- Half of a toy car's gear case. It carries one wheel drive and the drive that swings the car's body.
- Datum: wheel axle at the middle plane; (across, up), d outward, mm.
- Wheel axle: 5 mm journal at (0,0), d 28–33. The cover's bearing is centred at d 47.8. Load: 60 N at d 67.5.
- Clutch journal: 9 mm at (8.2,22.4), between faces at d 21.5 and 33.4.
- 2 mm gear pins, d 28–46, with each gear's first d: (21.3,6.2) and (−21.3,6.2) 32.7; (12.8,−2.3) and (−15.3,16.6) 35.6; (−6.6,24.9) 38.5.
- Two motors, 20 round, 15 across flats, faces at d 30.4, (±31.2,0.5).
- Drum: 44 across, reaching d 13, at (0,45). Its 16 mm neck swings 96° each way. The ring gear on it is 39.6 across to d 20, with a 17 mm hub to d 21.
- Fixed stem, same axis: 10 round, 6.6 across flats, d 21.2–30.4, 0.7 N m, 2.6 x 18 screw.
- Far half meets at d 0, and takes this half's posts in 5.4 mm sockets, d −0.8 to −1.8. A motor frame sits on the same posts, d −0.8 to 0.8. Screws (0,−8.7), (±27,21).
- Cover from d 32, but above height 45.3 its skirt surrounds the case from d 23.1. Its screw bosses bear at d 39: (±25,34), (6.8,61.2), (±7.4,−13.3), (±27,−9).
- 100,000 a year.

Every shaft here is parallel, so the case is one ABS moulding drawn along the axle. One tool then sets all the gear centres, and no bearing plate is needed.

- The shell is 1.6 mm thick. A slot 13.6 mm deep from the middle plane clears the drum by 0.6 mm, and its round notch lets the neck swing down to each side.
- The wheel bearing is 4.5 mm long. With 60 N on the tyre it takes 60 x 19.7 / 17.3 = 68 N, or 3 MPa on the 5 mm journal.
- Gear pins stand in blind bosses of different heights, each ending 0.2 mm below its gear, so no spacers are needed.
- Sleeves hold the front 10 mm of the motors, and their flats stop them turning.
- The stem's socket has two flats and a light press fit, and four ribs brace its boss against the 0.7 N m.
- The three posts for the far half run 1.8 mm past the joint, to locate the two halves.

The part in build123d (millimetres):

```python
"""Near case."""

import math
from functools import cache
from build123d import *

WALL = 1.6
RIB = 1.2
CORNER = WALL / 2
ROOT_R = 0.5
DRAFT, BORE_DRAFT = 1, 0.6
RUN = 0.2  # running clearance on the diameter of moulded bores
GAP = 0.2  # end float, and the gap between mouldings that only pass each other
SCREW_L = 8
SCREW_PILOT = 2.15
STEM_SCREW_L = 18
BOSS_D = 5.2
WAIST_H = 45  # wheel axle to waist axis
BASE_HUB = 51
AXLE_L = 42
AXLE_GRIP = 19
AXLE_JOURNAL_D = 5
PRESS = 0.06
CASE_D, HUB_END, HUB_R, BOTTOM = 32, 23, 23.5, -14
KEEL = [(15, -20), (25, BOTTOM)]  # behind the wheels
LOBES = [(45, 2), (43.5, 10.5), (38.5, 17), (36.9, 20.8), (34, 23.5), (32.2, 31), (27.5, 36.3), (26.4, 41), (23.8, 45)]  # crease, crest, crease ...
CASE_TOWER = [(22.5, 48), (14.4, 52.5), (9.6, 65.5)]  # under the covers
SLOT_D, SLOT_H, NOTCH_H = 13.6, 41, 31.6
CHEEK, CHEEK_D, CHEEK_H = (25, 32.5), 22, 0.6  # a low pad on the lobe beside the notch
SHROUD_R, SHROUD, SHROUD_DRAFT = 22.5, (-17, -38), 0.3  # a wall behind the notch, its angles, and what each face gains toward its root
CASE_SCREWS = [(0, -8.7), (27, 21), (-27, 21)]
FOOT_SCREWS = [(-27, -9), (27, -9)]  # behind the wheels
NEAR_SCREWS = [(-25, 34), (25, 34), (6.8, 61.2), (-7.4, -13.3), (7.4, -13.3), *FOOT_SCREWS]
PILLAR_D = 39  # where the covers' bosses meet the case's pillars
FINE = 0.5
COARSE = 0.8
MOTOR_TEETH, WHEEL_TEETH, PINION_TEETH, AXLE_TEETH, CLUTCH_TEETH, RING_TEETH = 10, 36, 12, 40, 48, 48
TIER = 2.9
FIRST_TIER = 32.7
PIN_D = 2
PIN_FOOT = 28
PIN_FLOAT = 0.35
SEAT_D = 4.2
MOTOR_D = 20
MOTOR_FLATS = 15
MOTOR_NOSE = 6.15
MOTOR_FACE = CASE_D - WALL
POCKET_END = 20
AXLE_FOOT = BASE_HUB + AXLE_GRIP - AXLE_L
CLUTCH_SHOULDER = 21.5
DOG_D = 32.6
DOG_H = 0.8
BARREL_D = 9


def apart(a, b, module=FINE):
    """Centre distance of two gears."""
    return (a + b) * module / 2


def polar(at, reach, angle):
    return (at[0] + reach * math.cos(math.radians(angle)), at[1] + reach * math.sin(math.radians(angle)))


def heading(a, b):
    return math.degrees(math.atan2(b[1] - a[1], b[0] - a[0]))


def meeting(a, reach_a, b, reach_b):
    """The point at these distances from a and b, to the left of the line between them."""
    span = math.dist(a, b)
    return polar(a, reach_a, heading(a, b) + math.degrees(math.acos((reach_a**2 + span**2 - reach_b**2) / (2 * reach_a * span))))


def pair(*spots):
    """These places and their twins on the other side."""
    return [(side * x, *rest) for x, *rest in spots for side in (1, -1)]


WAIST = (0, WAIST_H)
DRIVE_2 = polar((0, 0), apart(AXLE_TEETH, PINION_TEETH), -10)
DRIVE_1 = polar(DRIVE_2, apart(WHEEL_TEETH, PINION_TEETH), 45)
DRIVE_MOTOR = polar(DRIVE_1, apart(WHEEL_TEETH, MOTOR_TEETH), -30)
WAIST_MOTOR, WAIST_1 = pair(DRIVE_MOTOR)[1], pair(DRIVE_1)[1]
WAIST_2 = polar(WAIST_1, apart(WHEEL_TEETH, PINION_TEETH), 60)
CLUTCH = polar(WAIST, apart(RING_TEETH, PINION_TEETH, COARSE), -70)  # its gear's teeth stand clear of the axle gear's, however the two float
WAIST_3 = meeting(WAIST_2, apart(WHEEL_TEETH, PINION_TEETH), CLUTCH, apart(CLUTCH_TEETH, PINION_TEETH))
DRIVE_PINS, WAIST_PINS = [DRIVE_1, DRIVE_2], [WAIST_1, WAIST_2, WAIST_3]
TRUNNION_D = 13.4
TRUNNION_END = 21
STEM, STEM_FLATS, STEM_SEAT = 10, 6.6, 18.4  # fixed bevel
SLOPE = math.tan(math.radians(DRAFT))


def whole(half):
    """A symmetric outline, anticlockwise, from the corners of its right half."""
    return [*half, *((-x, y) for x, y in reversed(half))]


def inset(corners, by):
    """An anticlockwise outline with all its sides moved inward."""
    moved = []
    for a, b, c in zip(corners[-1:] + corners[:-1], corners, corners[1:] + corners[:1]):
        turn = (heading(b, c) - heading(a, b) + 180) % 360 - 180
        moved.append(polar(b, by / math.cos(math.radians(turn / 2)), heading(a, b) + 90 + turn / 2))
    return moved


def tapered(corners, *levels):
    """A solid with flat sides, through an outline that is set in at each level: (z, inset)."""
    rings = [Wire.make_polygon([(x, y, z) for x, y in inset(corners, by)]) for z, by in levels]
    return Solid.make_loft(rings, ruled=True)


def drafted(corners, root, tip, by=0):
    """An outline drawn out from root to tip with draft."""
    return tapered(corners, (root, by), (tip, by + abs(tip - root) * SLOPE))


def oblong(x0, y0, x1, y1):
    (x0, x1), (y0, y1) = sorted((x0, x1)), sorted((y0, y1))
    return [(x0, y0), (x1, y0), (x1, y1), (x0, y1)]


def posts(spots, d, root, tip, draft=DRAFT, mode=Mode.ADD):
    """Round bosses from root to tip, d across at the tip."""
    height, way = abs(tip - root), (0, 0, 1 if tip > root else -1)
    grown = d / 2 + height * math.tan(math.radians(draft))
    planes = [Plane((x, y, root), x_dir=(1, 0, 0), z_dir=way) for x, y in spots]
    solids = [Solid.make_cone(grown, d / 2, height, p) if draft else Solid.make_cylinder(d / 2, height, p) for p in planes]
    add(solids, mode=mode)
    return solids


def holes(spots, d, mouth, floor, draft=0):
    """Cored holes from mouth to floor, d across at the floor."""
    posts(spots, d, mouth, floor, draft, Mode.SUBTRACT)


def pilots(spots, d, mouth, floor):
    """Holes for tapping screws, d across at the mouth, with a little draft."""
    holes(spots, d - 2 * abs(floor - mouth) * math.tan(math.radians(BORE_DRAFT)), mouth, floor, BORE_DRAFT)


def lead_ins(spots, d, mouth, way, size=0.4):
    """Chamfers at the mouths of holes that run that way."""
    posts(spots, d - 0.2, mouth, mouth + way * (size + 0.1), 45, Mode.SUBTRACT)


def sharp_edges(solid, way=1, least=40):
    """The edges at which a solid's skin turns outward (1) or inward (-1) by so many degrees or more."""
    normals, found = {}, []
    for face in solid.faces():
        for edge in face.edges():
            normal = face.normal_at(edge @ 0.5)
            other = normals.setdefault(edge, normal)
            if normal.get_angle(other) > least and way * normal.cross(other).dot(edge % 0.5) > 0:
                found.append(edge)
    return ShapeList(found)


def rounded(room, mouth=-1, radius=CORNER, least=40):
    """A room to be cut out, with its corners rounded, all but those of its mouth, which is its lowest (-1) or highest (1) face."""
    rim = room.faces().sort_by(Axis.Z, reverse=mouth > 0)[0].edges()
    return room.solid().fillet(radius, [edge for edge in sharp_edges(room, 1, least) if edge not in rim])


def rooted(rib, level, radius=ROOT_R):
    """A rib or boss with a fillet round its root, where it stands on a floor at that z."""
    under = Plane((0, 0, level), z_dir=(0, 0, level - rib.center().Z))
    floor = under * Solid.make_box(400, 400, 20, Plane((-200, -200, 0)))
    both = (rib + floor).solid()
    return both.fillet(radius, sharp_edges(both, -1).filter_by_position(Axis.Z, level - 0.01, level + 0.01)) - floor


def bosses(spots, d, root, tip):
    """Posts with a fillet at their roots."""
    add([rooted(post, root) for post in posts(spots, d, root, tip, mode=Mode.PRIVATE)])


def motor_section(grow=0):
    with BuildSketch() as section:
        Circle(MOTOR_D / 2 + grow)
        Rectangle(MOTOR_FLATS + 2 * grow, 2 * MOTOR_D, mode=Mode.INTERSECT)
    return section.sketch.face()


def tier(k):
    return FIRST_TIER + k * TIER


def lobes(by, d):
    """The case's outline at d, set in; its lobes are the stepped ramp."""
    under = [*KEEL, (LOBES[0][0], BOTTOM)]
    half = [*under, *LOBES, *CASE_TOWER]
    points = [(u, h, d) for u, h in inset(whole(half), by)]
    edges = [Edge.make_line(points[0], points[-1]), Edge.make_line(*points[len(half) - 1:len(half) + 1])]
    for side in (points[:len(half)], points[:len(half) - 1:-1]):
        low, ramp, tower = side[:len(under) + 1], side[len(under):], side[-len(CASE_TOWER) - 1:]
        edges += [Edge.make_three_point_arc(*ramp[k:k + 3]) for k in range(0, len(LOBES) - 1, 2)]
        edges += [Edge.make_line(a, b) for a, b in [*zip(low, low[1:]), *zip(tower, tower[1:])]]
    return Wire(edges)


@cache
def case_body(by=0):
    with BuildPart() as body:
        add(Solid.make_loft([lobes(by, 0), lobes(by + CASE_D * SLOPE, CASE_D - by)], ruled=True))
        posts([WAIST], 2 * (HUB_R - by - (HUB_END - by) * SLOPE), 0, HUB_END - by)
    return body.part


def cheek():
    """The ramp's skin, raised a little beside the notch."""
    skin = Solid.make_loft([lobes(-CHEEK_H, 0), lobes(CHEEK_D * SLOPE - CHEEK_H, CHEEK_D)], ruled=True)
    return skin & tapered(oblong(CHEEK[0], CHEEK[1] - 1.4, 40, CHEEK[1] + 3.2), (0, 0), (CHEEK_D, 0.5))


def shroud():
    """The curved wall behind the notch, and the notch's floor, which runs out from its end."""
    def section(d, grown):
        (start, end), inner, outer, top = SHROUD, SHROUD_R - grown, SHROUD_R + RIB + grown, NOTCH_H - 0.1 + grown
        first, fork, low = start + math.degrees(grown / outer), math.degrees(math.asin((top - WAIST_H) / outer)), top - RIB - 2 * grown
        back, front = ([(*polar(WAIST, r, a), d) for a in (first, (first + last) / 2, last)] for r, last in ((inner, end), (outer, fork)))
        floor = [back[-1], (back[-1][0] + 1, low, d), (LOBES[0][0], low, d), (LOBES[0][0], top, d), front[-1]]
        return Wire([Edge.make_three_point_arc(*back), *map(Edge.make_line, floor, floor[1:]), Edge.make_three_point_arc(*front[::-1]), Edge.make_line(front[0], back[0])])
    return Solid.make_loft([section(0, 0), section(CASE_D, SHROUD_DRAFT)], ruled=True)


def drum_slot():
    """The slot across the case, with its round notch for the neck."""
    with BuildPart() as slot:
        with BuildSketch(Plane.YZ):
            with Locations((SLOT_H, 0)):
                Ellipse(SLOT_H - NOTCH_H, SLOT_D)
                Rectangle(50, 2 * SLOT_D, align=(Align.MIN, Align.CENTER))
        extrude(amount=80, both=True)
    return slot.part


@cache
def case_shell():
    """What both halves share: the shell, the slot for the drum, and the bearings of one wheel drive."""
    with BuildPart() as case:
        add([case_body(), cheek(), cheek().mirror(Plane.YZ)])
        add(rounded(case_body(WALL) - [shroud(), shroud().mirror(Plane.YZ)]), mode=Mode.SUBTRACT)
        add(drum_slot(), mode=Mode.SUBTRACT)
        motor_pocket(DRIVE_MOTOR)
        pin_seats(DRIVE_PINS)
        bosses([(0, 0)], AXLE_JOURNAL_D + 4, MOTOR_FACE, AXLE_FOOT + GAP)
        posts([(0, 0)], AXLE_JOURNAL_D + 2.6, CASE_D, FIRST_TIER)
        holes([(0, 0)], AXLE_JOURNAL_D + RUN, FIRST_TIER, AXLE_FOOT)
        lead_ins([(0, 0)], AXLE_JOURNAL_D + RUN, AXLE_FOOT + GAP, 1, 0.3)
    return case.part


def motor_pocket(at):
    depth = MOTOR_FACE - POCKET_END
    sleeve = extrude(motor_section(RIB + 0.45), amount=depth, dir=(0, 0, -1), taper=DRAFT, mode=Mode.PRIVATE)
    room = extrude(motor_section(0.1 + depth * SLOPE), amount=depth, dir=(0, 0, 1), taper=DRAFT, mode=Mode.PRIVATE)
    mouth = extrude(motor_section(0.6 + depth * SLOPE), amount=1, dir=(0, 0, 1), taper=35, mode=Mode.PRIVATE)
    add(Pos(*at, MOTOR_FACE) * rooted(sleeve, 0) - Pos(*at, POCKET_END) * (rounded(room, radius=ROOT_R, least=60) + mouth))
    holes([at], MOTOR_NOSE + RUN, MOTOR_FACE, CASE_D)


def pin_seats(spots):
    """Each pin is shut in between a blind boss, whose height sets its gear's tier, and the cover."""
    posts(spots, SEAT_D + 0.4, MOTOR_FACE, PIN_FOOT - PIN_FLOAT - 1)
    for k, at in enumerate(spots):
        posts([at], SEAT_D, CASE_D, tier(k) - GAP)
        holes([at], PIN_D + 0.02, tier(k), PIN_FOOT - PIN_FLOAT, BORE_DRAFT)
        lead_ins([at], PIN_D + RUN, tier(k) - GAP, -1, 0.25)


def pillars(spots):
    posts(spots, BOSS_D, CASE_D, PILLAR_D)
    pilots(spots, SCREW_PILOT, PILLAR_D, CASE_D - 0.4)


@cache
def make_near_case():
    """Carries the waist drive as well."""
    spigot = -WALL / 2 - 1
    with BuildPart() as case:
        add(case_shell())
        motor_pocket(WAIST_MOTOR)
        pin_seats(WAIST_PINS)
        pillars(NEAR_SCREWS)
        # Posts that pilot into the far half, cored from outside
        bosses(CASE_SCREWS, BOSS_D, MOTOR_FACE, spigot)
        holes(CASE_SCREWS, 2.6, CASE_D, SCREW_L + 1, DRAFT)
        pilots(CASE_SCREWS, SCREW_PILOT, spigot, SCREW_L - 1)
        # Journal of the clutch pinion; its two ends leave the clutch its end float, between the pinion's flange and the gear's cup
        bosses([CLUTCH], BARREL_D + 3, MOTOR_FACE, CLUTCH_SHOULDER + GAP)
        posts([CLUTCH], BARREL_D + 3, CASE_D, DOG_D + DOG_H - GAP)
        holes([CLUTCH], BARREL_D + RUN, CLUTCH_SHOULDER, DOG_D + DOG_H - GAP, BORE_DRAFT)
        lead_ins([CLUTCH], BARREL_D + 2 * RUN, CLUTCH_SHOULDER + GAP, 1, 0.3)
        # Socket of the fixed bevel's stem, and the boss of the screw that draws it home
        mouth = TRUNNION_END + GAP
        rib = drafted(oblong(-TRUNNION_D / 2 - 3, -WALL / 2, TRUNNION_D / 2 + 3, WALL / 2), MOTOR_FACE, mouth)
        boss = (rib + rib.rotate(Axis.Z, 90) + posts([(0, 0)], TRUNNION_D + 0.4, MOTOR_FACE, mouth, mode=Mode.PRIVATE)[0].rotate(Axis.Z, 45)).solid()
        add(Pos(*WAIST) * rooted(boss.fillet(CORNER, sharp_edges(boss, -1)), MOTOR_FACE))
        socket = extrude(stem_section(-PRESS / 2), amount=MOTOR_FACE - mouth, taper=BORE_DRAFT, mode=Mode.PRIVATE)
        add(Pos(*WAIST, mouth) * (socket + extrude(stem_section(0.5), amount=0.8, taper=40, mode=Mode.PRIVATE)), mode=Mode.SUBTRACT)
        posts([WAIST], BOSS_D + 0.4, CASE_D, STEM_SEAT + STEM_SCREW_L + 1)
        pilots([WAIST], SCREW_PILOT, MOTOR_FACE, STEM_SEAT + STEM_SCREW_L + 1)
    return case.part


def stem_section(grow=0):
    with BuildSketch() as section:
        Circle(STEM / 2 + grow)
        Rectangle(2 * STEM, STEM_FLATS + 2 * grow, mode=Mode.INTERSECT)
    return section.sketch.face()


result = make_near_case()
```
